- Joins an air piston to the cross pin that drives two gripper jaws. Heights from the cross pin's axis, jaws parallel; the rod moves 0.3 mm down and 1.6 mm up.
- Cross pin: 1.5 x 6 mm, loose, kept in by its surroundings.
- Jaw arms: 2.2 mm thick together, 3.6 mm high, entering from both sides and tilting up to 15°.
- Pocket: 6.5 mm along the arms, plus their 2.3 mm slot, 6.3 mm across, roof at +4.5, floor at -4.2.
- Guide: 3 mm hole with a 0.015 mm coating, from -4.2 to -11.8, then a 3 mm lip seal. The rod enters from above.
- Washer: 2.3 mm hole, 1.2 mm thick, top at -18.9. Under it the piston: 2.2 mm socket, 1.2 mm deep, then M2 from 1.8 to 5.5 mm.
- Up to 100 N either way, at rest; piston tightened with 150 N.
- 4,000 a year.

I turn the rod from 303 stainless, which cuts cleanly and does not rust under the seal. The shank is ground to 2.94 mm, which leaves 0.03 mm of play in the coated guide. A 2.18 mm pilot is ground in the same holding and centres the piston, so the M2 thread only has to clamp. The thread runs out into a 1.5 mm neck, where 100 N on top of the 150 N of tightening gives at most 250/1.77 = 141 MPa. The shoulder has a slim taper to lead it through the seal.

The upper end is 6.5 mm round with a 2.5 mm slot for the jaw arms, leaving two ears of 1.75 mm. The slot's ends flare at 45° to guide the arms in. Two flats, 6 mm apart, match the pin's length, stop the rod turning in the pocket, and give a hold while the piston is screwed on. The cross hole is reamed to 1.52 mm, so the pin slips in.

CAD program (build123d, mm):

```python
"""Piston rod, upright. z = 0 is its shoulder on the washer, 18.9 mm below the axis of the cross pin (here the drive pin)."""

import math
from build123d import *

M2 = 2
LEAD_IN = 0.3  # chamfer where one piece enters another
EDGE_BREAK = 0.1
RUN_PLAY = 0.03  # least play on the diameter of a running fit, when it is coated
BODY_COAT = 0.015  # anodic layer, also in the bore and the rod guide
HEAD_Z = 25.2
DRIVE_PIN_D = 1.5
DRIVE_PIN_L = 6
DRIVE_PIN_PLAY = 0.02  # it slips into the clevis, and the pocket's walls shut it in
DRIVE_HOLE_D = DRIVE_PIN_D + DRIVE_PIN_PLAY
PIVOT_RISE = 9
PIVOT_Z = HEAD_Z + PIVOT_RISE
SHUT_TRAVEL = 0.3
GUIDE_D = 3
RING_T = 0.8
RING_Z = 0.9
PLUG_Z = RING_Z + RING_T
PLUG_L = 4.1
PISTON_Z = PLUG_Z + PLUG_L + SHUT_TRAVEL
PISTON_L = 8
SOCKET_D = 2.2
WASHER_T = 1.2
WASHER_Z = PISTON_Z + PISTON_L
ROD_Z = WASHER_Z + WASHER_T
ROD_D = GUIDE_D - 2 * BODY_COAT - RUN_PLAY
ROD_LEAD_ANGLE = 20  # leads the shoulder through the rod seal, from its heel
PILOT_PLAY, PILOT_REACH = 0.02, 1  # the pilot is ground in one holding with the shank
PILOT_D, PILOT_L = SOCKET_D - PILOT_PLAY, WASHER_T + PILOT_REACH
STUD_L, NECK_D, NECK_L = 6, 1.5, 1  # the thread runs out into a relief
THREAD_END = PILOT_L + NECK_L
CENTRE_D, CENTRE_DEPTH = 1.1, 0.95  # 60 degree centre hole in the stud
ROD_PIN_Z = PIVOT_Z - ROD_Z
CLEVIS_D, CLEVIS_FLATS, CLEVIS_CHAMFER = 6.5, DRIVE_PIN_L, 0.6
CLEVIS_BELOW, CLEVIS_ABOVE = 3.7, 1.9  # from the drive pin
CLEVIS_SLOT_W, CLEVIS_SLOT_BELOW = 2.5, 2.9
CLEVIS_FLARE_X = 2.5  # from here the slot opens at 45 degrees, to lead the jaw arms in from the sides
ROD_L = ROD_PIN_Z + CLEVIS_ABOVE
ON_BASE = (Align.CENTER, Align.CENTER, Align.MIN)


def both_faces(thickness):
    """The front and the back face of a slab that stands upright about y = 0."""
    return [Plane((0, side * thickness / 2, 0), x_dir=(-side, 0, 0), z_dir=(0, side, 0)) for side in (-1, 1)]


clevis_z = ROD_PIN_Z - CLEVIS_BELOW
lead_rise = LEAD_IN * math.tan(math.radians(ROD_LEAD_ANGLE))
with BuildPart() as rod:
    with BuildSketch(Plane.XZ):
        Polygon(
            (0, CENTRE_DEPTH - STUD_L), (CENTRE_D / 2, -STUD_L),
            (M2 / 2 - LEAD_IN, -STUD_L), (M2 / 2, LEAD_IN - STUD_L), (M2 / 2, -THREAD_END),
            (NECK_D / 2, -THREAD_END), (NECK_D / 2, -PILOT_L), (M2 / 2, -PILOT_L),
            (PILOT_D / 2, LEAD_IN - PILOT_L), (PILOT_D / 2, 0),
            (ROD_D / 2 - lead_rise, 0), (ROD_D / 2, LEAD_IN), (ROD_D / 2, clevis_z),
            (CLEVIS_D / 2 - EDGE_BREAK, clevis_z), (CLEVIS_D / 2, clevis_z + EDGE_BREAK),
            (CLEVIS_D / 2, ROD_L - CLEVIS_CHAMFER), (CLEVIS_D / 2 - CLEVIS_CHAMFER, ROD_L), (0, ROD_L),
            align=None)
    revolve(axis=Axis.Z)

    # Slot with flared ends
    half, flare = CLEVIS_SLOT_W / 2, CLEVIS_D / 2 - CLEVIS_FLARE_X
    with BuildSketch(Plane.XY.offset(ROD_L)):
        Rectangle(2 * CLEVIS_D, CLEVIS_SLOT_W)
        Polygon((CLEVIS_FLARE_X, -half), (CLEVIS_D / 2, -half - flare),
                (CLEVIS_D / 2, half + flare), (CLEVIS_FLARE_X, half), align=None)
        mirror(about=Plane.YZ)
    extrude(amount=-CLEVIS_ABOVE - CLEVIS_SLOT_BELOW, mode=Mode.SUBTRACT)

    # Two flats, and the drive pin's hole through them
    with Locations(both_faces(CLEVIS_FLATS)):
        with Locations((0, ROD_PIN_Z)):
            Box(CLEVIS_D, ROD_L, CLEVIS_D, align=ON_BASE, mode=Mode.SUBTRACT)
            CounterSinkHole(DRIVE_HOLE_D / 2, DRIVE_PIN_D / 2 + LEAD_IN, CLEVIS_FLATS, 90)

result = rod.part
```
